- A trigger in a drop-out fuse. The fuse link's tail holds it, and it holds a catch. When the link melts it must turn 90 degrees, free the catch and draw the tail down.
- Datum: its 6 mm pivot pin, with the fuse upright; "outward" is towards the fuse tube.
- It works in a hollow 20 mm wide. On the inward side a flat face lies 7 mm above the pin.
- Catch: 19 mm wide, its tip 10.5 mm outward and 5.8 mm up. Its face rises from there at 74 degrees, leaning inward, and pushes outward with 49 N.
- A torsion spring on a 15 mm long spacer round the pin presses down 10 mm outward and 12.5 mm below the pin, with 0.36 N m.
- Tail: a rope up to 7 mm thick. It comes down 43 mm outward, turns under the flipper and runs inward 18.5 mm below the pin. It may carry 45 N at most.
- Ice, rain and long idle years; 20,000 units yearly.

The link is the weak member, so I start from its pull. The tail acts upward at 43 mm and back at 18.5 mm, a net lever of 24.5 mm. Fingers on the flipper meet the catch so that its 49 N passes only 4.5 mm from the pin, or 0.22 N m. With the spring's 0.36 N m the tail carries 0.58 / 0.0245 = 24 N. That leaves room for a lineman's pull on the holder.

A channel of 1.52 mm strip, 19 mm wide, does this in one stamping. It clears the hollow by 0.5 mm a side and leaves 16 mm inside for the spacer. Its cheeks carry the pin holes and end in the two fingers, and its floor takes the spring's leg.

A tongue 11 mm wide reaches out to the tail. Its end is a trough with sides bent down at 55 degrees, so the rope cannot slip off sideways.

The channel's back edge is 7 mm behind the pin. After 90 degrees it lies against the flat face and stops the turn.

Stainless 304 forms well and needs no coating that could wear or stick at the pivot.

The part in CadQuery (millimetres):

```python
"""Flipper."""

from math import cos, radians, sin, tan
import cadquery as cq


def step(start, length, angle):
    """The point that lies a length from start, at an angle from +x."""
    return start[0] + length * cos(radians(angle)), start[1] + length * sin(radians(angle))


PIN_HOLE = 6.2
LATCH_AT, LATCH_ANGLE = (-10.5, 5.8), 74  # the tooth's tip; its face pushes 4.5 off the flipper pin, so it spares the link yet frees itself dry
HEEL = 7  # the flipper's back edge stops on the flat face above the pin
FLIPPER_T, FLIPPER_W, FLIPPER_R, FLIPPER_Z = 1.52, 19, 2.3, -14
TONGUE_ROOT, TONGUE_W = -23, 11
TROUGH_L, TROUGH_SIDE, TROUGH_ANGLE = 6, 4.5, 55  # the tongue's end is a trough for the tail
TONGUE = [(TONGUE_ROOT, FLIPPER_Z + FLIPPER_T / 2), (-28, FLIPPER_Z + FLIPPER_T / 2, 12), (-36.5, -8)]
FINGER_TIP = step(LATCH_AT, 4.4, LATCH_ANGLE)  # the cheeks end in fingers that latch the catch
FLIPPER_CHEEK = [(HEEL, HEEL, HEEL), (-3, HEEL, 5), (-6.2, 4, 1), (*step(LATCH_AT, -1.9, LATCH_ANGLE), 1), (*FINGER_TIP, 0.8), (-14, FINGER_TIP[1], 2),
                 (-16, 3, 3), (-16, -7, 3), (TONGUE_ROOT, -7, 2)]


def outline(points):
    """A face through the points, rounded where a point has a radius."""
    face = cq.Sketch().polygon([p[:2] for p in [*points, points[0]]])
    for x, y, *radius in points:
        if radius:
            face = face.vertices(cq.selectors.NearestToPointSelector((x, y, 0))).fillet(radius[0]).reset()
    return face


def band(path, thickness):
    """The edge view of a strip that is bent along a middle line."""
    ways = [(cq.Vector(*b[:2]) - cq.Vector(*a[:2])).normalized() for a, b in zip(path, path[1:])]
    sides = {1: [], -1: []}
    for point, before, after in zip(path, [ways[0], *ways], [*ways, ways[-1]]):
        mitre = cq.Vector(0, 0, 1).cross(before + after) * (1 / (1 + before.dot(after)))
        for side, edge in sides.items():
            corner = cq.Vector(*point[:2]) + mitre * (side * thickness / 2)
            outer = before.cross(after).z * side < 0
            edge.append((corner.x, corner.y, *[r + thickness * outer for r in point[2:]]))
    return outline(sides[-1] + sides[1][::-1])


def channel(width, web, rim, thickness, radius):
    """The middle line (y, z) of a channel, from the heights of its web's middle and of its rims."""
    y = (width - thickness) / 2
    return [(-y, rim), (-y, web, radius), (y, web, radius), (y, rim)]


def whole(half):
    """A symmetric line, from its right half."""
    return [(-y, *rest) for y, *rest in reversed(half)] + half


FLIPPER = channel(FLIPPER_W, FLIPPER_Z + FLIPPER_T / 2, FINGER_TIP[1], FLIPPER_T, FLIPPER_R)
TROUGH_KNEE = (TONGUE_W / 2 + (FLIPPER_R + FLIPPER_T / 2) * tan(radians(TROUGH_ANGLE / 2)), 0, FLIPPER_R)
TROUGH = whole([TROUGH_KNEE, step(TROUGH_KNEE, TROUGH_SIDE, -TROUGH_ANGLE)])

cheeks = (
    cq.Workplane("XZ")
    .placeSketch(
        outline([(HEEL, FLIPPER_Z), *FLIPPER_CHEEK, (TONGUE_ROOT, FLIPPER_Z)])
        .circle(PIN_HOLE / 2, mode="s")
    )
    .extrude(FLIPPER_W, both=True)
)
tongue = cq.Workplane("XZ").placeSketch(band(TONGUE, FLIPPER_T)).extrude(TONGUE_W / 2, both=True)

(bend_x, bend_z), (end_x, end_z) = TONGUE[1][:2], TONGUE[2]
trough = (
    cq.Workplane(cq.Plane(origin=(end_x, 0, end_z), xDir=(0, 1, 0), normal=(bend_x - end_x, 0, bend_z - end_z)))
    .placeSketch(band(TROUGH, FLIPPER_T))
    .extrude(TROUGH_L)
)

flipper = (
    cq.Workplane("YZ")
    .workplane(offset=TONGUE_ROOT)
    .placeSketch(band(FLIPPER, FLIPPER_T))
    .extrude(HEEL - TONGUE_ROOT)
    .intersect(cheeks)
    .union(tongue)
    .union(trough)
)

result = flipper
```
